Rail and rack on our welding robot's track need protection from spatter and boots. This is the long cover, one per side, 600 a year. Datum: mid-length of the track, floor, centreline.

- It runs from x = −199.5, where a short cover meets it, to the bed's end at 1,140.
- It lies against a beam side 267 mm out, between 60 and 180 mm high, and rests on an end plate 257 mm high.
- M5 threads in the beam: 125 mm up at x = −160, 0, 420 and 1,060; 103 mm up at 560 and 710, where a cam is screwed on over the cover, on the rack's side only.
- The carriage's underside passes 264 mm up. Its shoes run underneath, with screw heads up to 255 mm, and rise through the gap inboard of 180 mm from the centreline.
- Foot braces, 8 mm thick, stand out from the beam at x = −76, 76, 744 and 896, up to 118 mm high.
- The rack lies on one side only, as far as x = 735, between 195 and 219 mm high. Its teeth face the centreline, with their tips 173 mm from it.

One person must be able to lift it off.

An angle does the job for all but the rack's teeth: one leg down the beam's side, one over the rail. It is 3 mm S235 sheet, laser-cut and bent once with a 4 mm inner radius, so it needs no tool of its own.

The top lies 260 mm up. That leaves 4 mm under the carriage, and the 257 mm underside clears the shoes' screw heads by 2 mm. The top leg is 86 mm wide and ends 184 mm from the centreline, 4 mm short of the shoes' risers, so it can hardly reach further. That covers the rail but not the rack's teeth: their tips stand 11 mm beyond the edge, open to spatter wherever the carriage is away. So the carriage's designer is asked for a stiff brass-wire brush on each side of the rack's pinion, 20 mm long and centred 50 mm from the pinion's axis, reaching out to 178 mm from the centreline and from 195 to 219 mm up, to sweep the teeth ahead of it. Brass stands hot spatter and is softer than the rack's hardened teeth. The brushes pass 6 mm inboard of this cover's edge. The carriage still lacks them, and must get them before the cover is made; until then the teeth stay open to spatter.

The side leg reaches down to 62 mm and has to pass the foot braces. Four slots, 22 mm wide and open at the lower edge, let the sheet go straight up and off once its screws are out. They end 128 mm up, above the braces.

Six plain 5.5 mm holes take the screws, two of them shared with the cam; on the side without a cam those two stay empty. The cover weighs about 9 kg, which one person can lift.

CAD program (CadQuery, mm):

```python
"""Track cover."""

import cadquery as cq

CLEARANCE = 5.5
TRACK_LENGTH = 2280
TRACK_HALF = 270
TRACK_TOP = 260
COVER_T, COVER_TOP, COVER_LOW = 3, 86, 62
BEAM_FACE = TRACK_HALF - COVER_T
FOOT_X = (0, 820)
GUSSET_X = 76
GUSSET_T = 8
COVER_SEAM, COVER_GAP = -200, 1  # with the carriage run to one end, the cover at the other lifts off
START, END = COVER_SEAM + COVER_GAP / 2, TRACK_LENGTH / 2
COVER_BOLTS = [(x, 125) for x in (COVER_SEAM + 40, 0, 420, 1060)]
CAM_X = 635
CAM_Z = 100
CAM_BOLTS = [(CAM_X + x, CAM_Z + 3) for x in (-75, 75)]

COVER_SLOTS = [(x + way * GUSSET_X, COVER_LOW) for x in FOOT_X for way in (-1, 1)]
SLOT_WIDTH = GUSSET_T + 14

BEND_INNER = COVER_T + 1
BEND_OUTER = BEND_INNER + COVER_T
BEND_Y = BEND_OUTER - TRACK_HALF
BEND_Z = TRACK_TOP - BEND_OUTER

# Sheet folded along its length
cover = (
    cq.Workplane("YZ", origin=(START, 0, 0))
    .moveTo(-TRACK_HALF, COVER_LOW)
    .lineTo(-TRACK_HALF, BEND_Z)
    .tangentArcPoint((BEND_Y, TRACK_TOP), relative=False)
    .lineTo(COVER_TOP - TRACK_HALF, TRACK_TOP)
    .lineTo(COVER_TOP - TRACK_HALF, TRACK_TOP - COVER_T)
    .lineTo(BEND_Y, TRACK_TOP - COVER_T)
    .tangentArcPoint((-BEAM_FACE, BEND_Z), relative=False)
    .lineTo(-BEAM_FACE, COVER_LOW)
    .close()
    .extrude(END - START)
)

# The slots and the holes that fall in this cover
side = cq.Workplane("XZ", origin=(0, -BEAM_FACE, 0))
slots = side.pushPoints(COVER_SLOTS).slot2D(110 + SLOT_WIDTH, SLOT_WIDTH, 90).extrude(COVER_T)
holes = side.pushPoints(COVER_BOLTS + CAM_BOLTS).circle(CLEARANCE / 2).extrude(COVER_T)

result = cover.cut(slots).cut(holes)
```
